Behind the roll gear of a crawler's camera head, one part has to carry the 16 mm roll motor, a capsule slip ring, a Hall switch and a circuit board, 200 times a year. It lies on the flat rear face of the head, which has a 43 mm bore on the roll axis, four M2.5 threads 21.5 mm to each side of the axis and 11 above and below it, and four 9 mm holes for the lamps' leads, 13 mm to each side and 23.5 above and below, which must stay open; the motor, with a 5 mm pilot and M2 threads 5.5 mm each side, stands 25 mm above the axis, and its module 0.5 pinion must mesh with 0.04 mm of backlash. The slip ring, 12.5 mm across with a 2 mm flange and three M2 screws on a 9 mm radius, lies on the axis, the switch faces a magnet 15.5 mm below it, the board has holes 20.5 mm to each side and 27.5 below, and the dry room is 50 mm wide and 66 tall; tooth force reaches 75 N.

The mesh decides this part. I mill it from one piece of 6061-T6, so that no joint lies between the pilot and the motor's seat. It works in dry gas and stays bare.

A 42.98 mm pilot, 1.2 mm high, enters the head's bore, and the motor's pilot sits in a 5.05 mm hole. Together they allow 0.035 mm of offset. At a 20 degree tooth angle that changes the backlash by 0.025 mm, less than the 0.04 provided. The pilot is cut away at the top to make room for the pinion.

The plate is 3 mm thick and cross-shaped, 49 by 62 mm, held by four M2.5 screws. Countersunk screws fix the motor from the gear side.

Three posts lift the board 5 mm, which clears the slip ring's flange and screw heads by 1 mm. The Hall switch lies in a blind pocket with a 0.5 mm floor, close to the magnet.

CAD program (FreeCAD, mm):

```python
"""Motor plate. Carries the roll motor, the slip ring, the Hall switch and the circuit board; it lies on the head's rear face at z = 0, with z to the rear and y up from the roll axis, and its pilot in the head's bore sets the mesh"""

import FreeCAD as App
import Part
from FreeCAD import Vector
from math import cos, radians, sin, sqrt

BOTH = (-1, 1)
UP = Vector(0, 0, 1)
DOWN = Vector(0, 0, -1)
LEAD_IN = 0.3
SLIP = 0.02  # play of the pilot in the head's bore
PITCH = {1.6: 0.35, 2: 0.4, 2.5: 0.45, 3: 0.5, 4: 0.7, 5: 0.8, 6: 1, 8: 1.25}  # ISO 261 coarse
CLEARANCE = {1.6: 1.8, 2: 2.4, 2.5: 2.9, 3: 3.4, 4: 4.5}  # ISO 273 medium
SUNK_HEAD = 2.24  # ISO 10642: head over thread
ROLL_ROOM_D = 43
ROLL_MODULE = 0.5
ROLL_TEETH = (20, 80)
ROLL_CENTRES = ROLL_MODULE * sum(ROLL_TEETH) / 2
ROLL_MOTOR_D = 16
ROLL_MOTOR_SCREW_Y = 5.5
SLIP_RING_D = 12.5
SLIP_RING_SCREW_R = 9
PLATE_T, PLATE_Y, PLATE_Z, PLATE_PILOT, POST_H = 3, 24.5, 15, 1.2, 5
PLATE_SCREWS = [(a * 21.5, b * 11) for a in BOTH for b in BOTH]
HEAD_BOARD_HOLES = [(-20.5, 0), (20.5, 0), (0, -27.5)]
ROLL_MAGNET_R = 15.5
HALL_POCKET = (5.2, 3.7)


def circle_of(radius, count, first=0):
    return [(radius * cos(radians(first + 360 * k / count)), radius * sin(radians(first + 360 * k / count))) for k in range(count)]


def rounded(corners, radius, z=0):
    """A face with right-angled corners (x, y), each rounded to the radius."""
    spots = [Vector(x, y, z) for x, y in corners]
    arcs = []
    for k, spot in enumerate(spots):
        back = (spots[k - 1] - spot).normalize()
        ahead = (spots[(k + 1) % len(spots)] - spot).normalize()
        middle = spot + (back + ahead) * (radius * (1 - 1 / sqrt(2)))
        arcs.append((spot + back * radius, middle, spot + ahead * radius))
    edges = []
    for k, arc in enumerate(arcs):
        edges.append(Part.Arc(*arc).toShape())
        edges.append(Part.LineSegment(arc[2], arcs[(k + 1) % len(arcs)][0]).toShape())
    return Part.Face(Part.Wire(edges))


def cutter(*corners):
    """What a hole takes out: corners (diameter, depth) from its mouth to its floor."""
    points = [Vector(0, 0, 0)]
    points += [Vector(d / 2, 0, -depth) for d, depth in corners]
    points += [Vector(0, 0, -corners[-1][1]), Vector(0, 0, 0)]
    return Part.Face(Part.makePolygon(points)).revolve(Vector(0, 0, 0), UP, 360)


def plain(d, depth):
    return cutter((d, 0), (d, depth))


def seat(d, depth):
    """A bore with a lead-in."""
    return cutter((d + 2 * LEAD_IN, 0), (d, LEAD_IN), (d, depth))


def tapped(d, depth):
    """A blind thread, drilled two pitches deeper."""
    return cutter((d, 0), (d, depth), (d - PITCH[d], depth), (d - PITCH[d], depth + 2 * PITCH[d]))


def countersunk(d, depth):
    return cutter((SUNK_HEAD * d, 0), (CLEARANCE[d], (SUNK_HEAD * d - CLEARANCE[d]) / 2), (CLEARANCE[d], depth))


def holes(body, tool, facing, points):
    """Sinks a hole feature into a face that looks toward facing, at each point."""
    turn = App.Rotation(UP, facing)
    for p in points:
        body = body.cut(tool.transformed(App.Placement(Vector(*p), turn).toMatrix()))
    return body


through = PLATE_T + PLATE_PILOT
arm_x = ROLL_MOTOR_D / 2
arm_y = ROLL_CENTRES + 6
upper_arm = [(arm_x, PLATE_Z), (arm_x, arm_y), (-arm_x, arm_y), (-arm_x, PLATE_Z)]
lower_arm = [(-arm_x, -PLATE_Z), (-arm_x, -arm_y), (arm_x, -arm_y), (arm_x, -PLATE_Z)]
left = [(-PLATE_Y, PLATE_Z), (-PLATE_Y, -PLATE_Z)]
right = [(PLATE_Y, -PLATE_Z), (PLATE_Y, PLATE_Z)]

plate = rounded(upper_arm + left + lower_arm + right, 3.5).extrude(Vector(0, 0, PLATE_T))

# the pilot leaves out the upper arm
pilot = rounded(left + lower_arm + right, 3.5, -PLATE_PILOT).extrude(Vector(0, 0, PLATE_PILOT))
pilot = pilot.common(Part.makeCylinder((ROLL_ROOM_D - SLIP) / 2, PLATE_PILOT, Vector(0, 0, -PLATE_PILOT)))

posts = [Part.makeCylinder(2.75, PLATE_T + POST_H, Vector(u, v, 0)) for u, v in HEAD_BOARD_HOLES]
plate = plate.fuse([pilot] + posts).removeSplitter()

plate = holes(plate, tapped(2, 5.2), UP, [(u, v, PLATE_T + POST_H) for u, v in HEAD_BOARD_HOLES])
plate = holes(plate, seat(SLIP_RING_D + 0.1, through), UP, [(0, 0, PLATE_T)])
plate = holes(plate, plain(2, through), UP, [(u, v, PLATE_T) for u, v in circle_of(SLIP_RING_SCREW_R, 3, 90)])
plate = holes(plate, seat(5.05, PLATE_T), UP, [(0, ROLL_CENTRES, PLATE_T)])
plate = holes(plate, countersunk(2, PLATE_T), DOWN, [(s * ROLL_MOTOR_SCREW_Y, ROLL_CENTRES, 0) for s in BOTH])
plate = holes(plate, plain(CLEARANCE[2.5], PLATE_T), UP, [(u, v, PLATE_T) for u, v in PLATE_SCREWS])
plate = holes(plate, plain(*HALL_POCKET), UP, [(0, -ROLL_MAGNET_R, PLATE_T)])

result = plate.removeSplitter()
Part.show(result)
```
